This slider couples a balance spring to a pull link inside a square steel tube with an 11.1 mm bore. It moves up to 38 mm along the tube every time a lamp's arm is raised or lowered, without grease and without noise.

At one end a link 1.52 mm thick, with an eye of 4 mm radius, turns on a 3 mm cross pin. At the other a hook of 2.1 mm spring wire sits on a second 3 mm pin. The pins are parallel, on the tube's centre line and 14 mm apart, which the spring's length allows for. Both are 10 mm long and must stay put by themselves.

The spring pulls with up to 175 N. The link stands up to 31° off the tube's line, in the plane square to the pins, so it also presses the slider sideways with up to 87 N. The link comes in through a slot 5 mm wide, along the middle of the tube's wall, and at that push it holds the slider against this slotted wall. Each lamp has two: 40,000 a year.

Sliding dry and quietly on steel asks for a plastic, and PA6 is tough enough for the pins. The block is 10.5 mm square, so it has 0.3 mm of play on each side of the bore. It is 22.4 mm long, and its flat face bears on the tube's wall to both sides of the slot, over 5.5 mm of width in all. The side push comes to 87 / (22.4 × 5.5) = 0.7 MPa on average. It acts at the link's pin, 4.2 mm from the end, so it gathers over the nearest 3 × 4.2 = 12.6 mm and peaks at about 2 × 87 / (12.6 × 5.5) = 2.5 MPa, which PA6 still bears at the speed of a hand.

Each end is forked with a 2.7 mm slot, wide enough for link and wire. The two cheeks, 3.9 mm thick, run the whole length and carry the pull straight from pin to pin. With the side push, the link's pin takes about 190 N. The pin is 10 mm long and fills 3.65 mm of each cheek, so bearing pressure is 190 / (2 × 3.65 × 2.92) = 8.9 MPa, modest for a load that never goes away. A 3 mm web joins the cheeks and stands 5.5 mm from each pin, clear of the link's eye.

The bores are 2.92 mm, so the pins press in. The slots run right through, so the mould opens along them, with half a degree of draft from the middle. A slide forms the bores.

The model, in FreeCAD:

```python
"""Spring shoe. Forked at both ends, for the link and for the spring's hook."""

import math

import FreeCAD as App
import Part
from FreeCAD import Vector

SHOE = 10.5
SHOE_END = 4.2
SHOE_PINS = 14
SHOE_WEB = 3
SHOE_FORK = 2.7
SHOE_BORE = 2.92
DRAFT = 1


def rounded_rect(x, y, length, height, radius):
    dx = length / 2 - radius
    dz = height / 2 - radius
    arcs = []
    for i, (sx, sz) in enumerate(((1, 1), (-1, 1), (-1, -1), (1, -1))):
        center = Vector(x + sx * dx, y, sz * dz)
        points = []
        for angle in (90 * i, 90 * i + 45, 90 * i + 90):
            a = math.radians(angle)
            points.append(center + Vector(radius * math.cos(a), 0, radius * math.sin(a)))
        arcs.append(Part.Arc(*points))
    edges = []
    for i, arc in enumerate(arcs):
        following = arcs[(i + 1) % 4]
        edges.append(arc.toShape())
        edges.append(Part.LineSegment(arc.EndPoint, following.StartPoint).toShape())
    return Part.Wire(edges)


def rect(x, y, length, height):
    dx = length / 2
    dz = height / 2
    return Part.makePolygon([
        Vector(x - dx, y, -dz),
        Vector(x + dx, y, -dz),
        Vector(x + dx, y, dz),
        Vector(x - dx, y, dz),
        Vector(x - dx, y, -dz),
    ])


# The shoe is widest at the middle plane and narrows by the draft to both sides.
sections = []
for y in (-SHOE / 2, 0, SHOE / 2):
    inset = abs(y) * math.tan(math.radians(DRAFT / 2))
    sections.append(rounded_rect(
        SHOE_PINS / 2,
        y,
        SHOE_PINS + 2 * SHOE_END - 2 * inset,
        SHOE - 2 * inset,
        1 - inset,
    ))
shoe = Part.makeLoft(sections, True, True)

# The forks open out from the middle plane by the draft, and run past the sides.
flare = 2 * SHOE * math.tan(math.radians(DRAFT / 2))
for x in (-SHOE_WEB / 2, SHOE_PINS + SHOE_WEB / 2):
    for reach in (-SHOE, SHOE):
        fork = Part.makeLoft([
            rect(x, 0, SHOE_PINS, SHOE_FORK),
            rect(x, reach, SHOE_PINS + flare, SHOE_FORK + flare),
        ], True, True)
        shoe = shoe.cut(fork)

for x in (0, SHOE_PINS):
    bore = Part.makeCylinder(SHOE_BORE / 2, 2 * SHOE, Vector(x, 0, -SHOE))
    shoe = shoe.cut(bore)

result = shoe
Part.show(result)
```
